The rear cross tube of an exercise machine ends in a raw sawn edge at ankle height, and each end needs a cover that survives kicks and vacuum cleaners. The tube is a flat oval, 110 mm wide and 50 mm high, lying flat with its axis 48 mm above the floor. A round levelling foot stands under it, and the edge of the foot's pad comes to 39 mm from the tube's end. The foot must keep carrying the machine, so the cover may not touch the floor. It may stand out up to 80 mm past the tube's end. The tube's size varies a little from batch to batch. 40,000 a year, for dry rooms.

I mould the cap in TPE: it gives when kicked, doesn't mark furniture, and grips the tube without a screw.

It pushes 32 mm onto the tube, which leaves 7 mm to the foot's pad. Ten pointed ribs in the socket are each squeezed by 0.5 mm near the mouth and 0.75 mm at the bottom, so they take up the tube's tolerance where a plain socket would be loose on one batch and tight on the next. A small ledge at the bottom of the socket stops the tube.

The underside hangs 40 mm below the tube's axis, 8 mm off the floor, and hides most of the gap there. The end face slopes outward toward the floor and reaches about 30 mm past the tube. Solid, that lower part would be thick and slow to cool, so it is cored out from the socket side, leaving outer walls of roughly 3 to 5 mm. At both lower sides this pocket runs close to the socket. Its inner corners lie at x = 53.8 and 43.8, and their mirror images likewise, which leaves a web of 1.7 mm at the mouth, where it is thinnest. With the corners 1.8 mm further in, the web would be only 0.17 mm thick there, which TPE won't fill reliably.

The part in CadQuery (millimetres):

```python
"""Rear cap. The origin is on the tube's axis at the socket's mouth, y up, z outward; the tube ends at z = 32."""

from math import radians, tan
import cadquery as cq


def mirrored(corners):
    """The corners of a right half, followed by those of the left."""
    return [*corners, *((-c[0], *c[1:]) for c in reversed(corners) if c[0])]


CRUSH, CRUSH_RIB = 0.5, 1.2  # a rib's squeeze and its radius, just behind its point
REAR_TUBE = (110, 50, 2, 25)
CAP_DEPTH, REAR_CAP = 32, mirrored([(61, -40, 6), (59, 29, 30)])


def outline(corners):
    """A face through the corners, rounded where they have a radius."""
    points = [cq.Vector(x, y, 0) for x, y, _ in corners]
    face = cq.Face.makeFromWires(cq.Wire.makePolygon(points, close=True))
    for point, (_, _, radius) in zip(points, corners):
        corner = min(face.Vertices(), key=lambda v: (v.Center() - point).Length)
        face = face.fillet2D(radius, [corner])
    return face


def pad(face, height, slope=1.5):
    """The face raised with draft."""
    return cq.Workplane("XY").newObject([face]).extrude(height, taper=slope)


def section(size):
    """The section of an oval tube, drawn around its middle line."""
    width, height, wall = size[:3]
    end = cq.Vector((width - height) / 2, 0, 0)
    middle = cq.Wire.assembleEdges(
        [cq.Edge.makeLine(-end, cq.Vector()), cq.Edge.makeLine(cq.Vector(), end)]
    )
    face = cq.Face.makeFromWires(middle.offset2D(height / 2)[0]).clean()
    bore = cq.Face.makeFromWires(face.outerWire().offset2D(-wall)[0])
    return face.cut(bore).clean().Faces()[0]


def crush_ribs(face, count, tip, root):
    """Pointed ribs that bite on the face's outline, from outside."""
    line = face.outerWire().offset2D(CRUSH_RIB - CRUSH)[0]
    wide = CRUSH_RIB + (root - tip - 4) * tan(radians(0.55))
    rib = (
        cq.Workplane("XZ")
        .polyline([(0, tip), (CRUSH_RIB, tip + 4), (wide, root), (0, root)])
        .close()
        .revolve(360, (0, 0, 0), (0, 1, 0))
    )
    return [rib.translate(line.positionAt((k + 0.5) / count)) for k in range(count)]


def rear_cap_end(inset):
    """The end slopes out toward the floor and bulges in plan."""
    return (
        cq.Workplane("XZ")
        .circle(260 - inset)
        .extrude(200, both=True)
        .translate((0, 0, -260))
        .rotate((0, 0, 0), (1, 0, 0), -21)
        .translate((0, 29, 36))
    )


def make_rear_cap():
    width, height = REAR_TUBE[:2]
    oval = cq.Face.makeFromWires(section(REAR_TUBE).outerWire())
    pocket = mirrored(
        [(57.5, -36.5, 3), (57, -13, 2), (53.8, -13, 2), (43.8, -27.8, 22)]
    )

    cap = pad(outline(REAR_CAP), 70, 1).intersect(rear_cap_end(0))
    cap = cap.faces(">Z").edges().fillet(3)

    # The room for a push fit, widest at its mouth
    flare = 2 * CAP_DEPTH * tan(radians(0.6))
    socket = (
        cq.Workplane("XY")
        .slot2D(width + flare, height + flare)
        .extrude(CAP_DEPTH, taper=0.6)
    )
    cap = cap.cut(socket)

    hollow = cq.Workplane("XY").slot2D(width - 1.6, height - 1.6).extrude(70, taper=1)
    cap = cap.cut(hollow.intersect(rear_cap_end(3.2)))
    cap = cap.cut(pad(outline(pocket), 70, 1).intersect(rear_cap_end(3.2)))

    for rib in crush_ribs(oval, 10, 2, CAP_DEPTH):
        cap = cap.union(rib)
    return cap


result = make_rear_cap()
```
